- Closes the battery bay in the underside of a robotic mower and keeps out wet grass and water jets (IP45).
- Datum: centre of the bay's mouth, on the chassis floor's outer face. The mouth is 112 x 44 mm with 4 mm corners.
- Blind bosses for 3.5 x 13 thread-forming screws at (±66, 0) and (±45, ±31).
- A foam ring, 2.4 mm thick and 4.2 mm wide, lies round the mouth, 0.4 mm from its edge. It seals best squeezed by a third.
- Inside, a strap carries the pack, so the hatch bears no battery weight. The strap lies 2 mm in from the floor's face. Its two screw heads, 6.7 mm wide at (±49, 0), stand 0.9 mm out of the floor's face.
- On the same floor, a caster flange begins 29 mm behind the centre, within 30 mm of the middle line. A step stands 39 mm ahead.
- Taken off rarely, for a new battery. 40,000 a year.

The only real load is the foam pushing back, so the task is to squeeze it evenly. A 1.6 mm spacer round each screw stands on the chassis floor and sets the gap: 2.4 mm of foam goes down by a third, however hard the screw is driven.

The plate is 122 x 54 x 3 mm, just wider than the foam, and stops 2 mm short of the caster flange. The screws lie outside the seal, in 11 mm ears, so they need no rings of their own.

An upstand, 2 mm thick and 3 mm high, enters the mouth with 0.2 mm of clearance and centres the hatch. Together with a grid of ribs of the same height it stiffens the plate between screws. The ribs pass beside the strap's screw heads and end 0.6 mm below the strap. Glass-filled polypropylene shrugs off water and is stiff enough. It comes from a plain two-plate mould.

The model, in FreeCAD:

```python
"""Battery hatch, the way up it is fitted. z = 0 is the plate's inner face, 1.6 mm below the chassis floor's outer face."""

import math
import FreeCAD as App
import Part
from FreeCAD import Vector

WALL = 3
BAY_MOUTH = (112, 44, 4)
HATCH = (122, 54, 9)
HATCH_EAR_D = 11
HATCH_GAP = 1.6
HATCH_SCREWS = [(66, 0), (-66, 0), *((x, y) for x in (-45, 45) for y in (-31, 31))]


def oblong(width, length, radius=0, x=0, y=0, z=0):
    """A rectangle as a wire, centred on x, y; radius rounds its corners."""
    w, h = width / 2, length / 2
    if not radius:
        corners = [Vector(x + i * w, y + j * h, z) for i, j in ((1, -1), (1, 1), (-1, 1), (-1, -1))]
        return Part.makePolygon(corners + corners[:1])
    u, v = w - radius, h - radius
    sides = [((w, -v), (w, v)), ((u, h), (-u, h)), ((-w, v), (-w, -v)), ((-u, -h), (u, -h))]
    centres = [(u, v), (-u, v), (-u, -v), (u, -v)]
    edges = []
    for k, (start, end) in enumerate(sides):
        edges.append(Part.makeLine(Vector(x + start[0], y + start[1], z), Vector(x + end[0], y + end[1], z)))
        centre = Vector(x + centres[k][0], y + centres[k][1], z)
        edges.append(Part.makeCircle(radius, centre, Vector(0, 0, 1), 90 * k, 90 * (k + 1)))
    return Part.Wire(edges)


def lean(z0, z1, draft):
    return abs(z1 - z0) * math.tan(math.radians(draft))


def drafted(width, length, radius, z0, z1, draft=1, grow=0, x=0, y=0):
    """A prism that has the outline, moved outward by grow, at z0 and narrows toward z1."""
    ends = [
        oblong(width + 2 * by, length + 2 * by, radius + by if radius else 0, x, y, z)
        for z, by in ((z0, grow), (z1, grow - lean(z0, z1, draft)))
    ]
    return Part.makeLoft(ends, True, True)


def rib(width, length, root, tip, x=0, y=0):
    """A rib, as thick as given at its tip."""
    return drafted(width, length, 0, tip, root, -0.6, x=x, y=y)


plate = Part.Face(oblong(*HATCH, z=-WALL)).extrude(Vector(0, 0, WALL))
ears = [Part.makeCylinder(HATCH_EAR_D / 2, WALL, Vector(x, y, -WALL)) for x, y in HATCH_SCREWS]
hatch = plate.multiFuse(ears).removeSplitter()

pegs = [Part.makeCone(4, 4 - lean(0, HATCH_GAP, 1), HATCH_GAP, Vector(x, y, 0)) for x, y in HATCH_SCREWS]
lip = drafted(*BAY_MOUTH, 0, 3, 2, -0.2).cut(drafted(*BAY_MOUTH, 0, 3, -1, -2.2))
ribs = [rib(110, 1.8, 0, 3, y=y) for y in (-10, 10)] + [rib(1.8, 42, 0, 3, x=x) for x in (-30, 0, 30)]
hatch = hatch.multiFuse(pegs + [lip] + ribs).removeSplitter()

holes = [Part.makeCylinder(3.8 / 2, WALL + HATCH_GAP, Vector(x, y, -WALL)) for x, y in HATCH_SCREWS]
result = hatch.cut(holes)
Part.show(result)
```
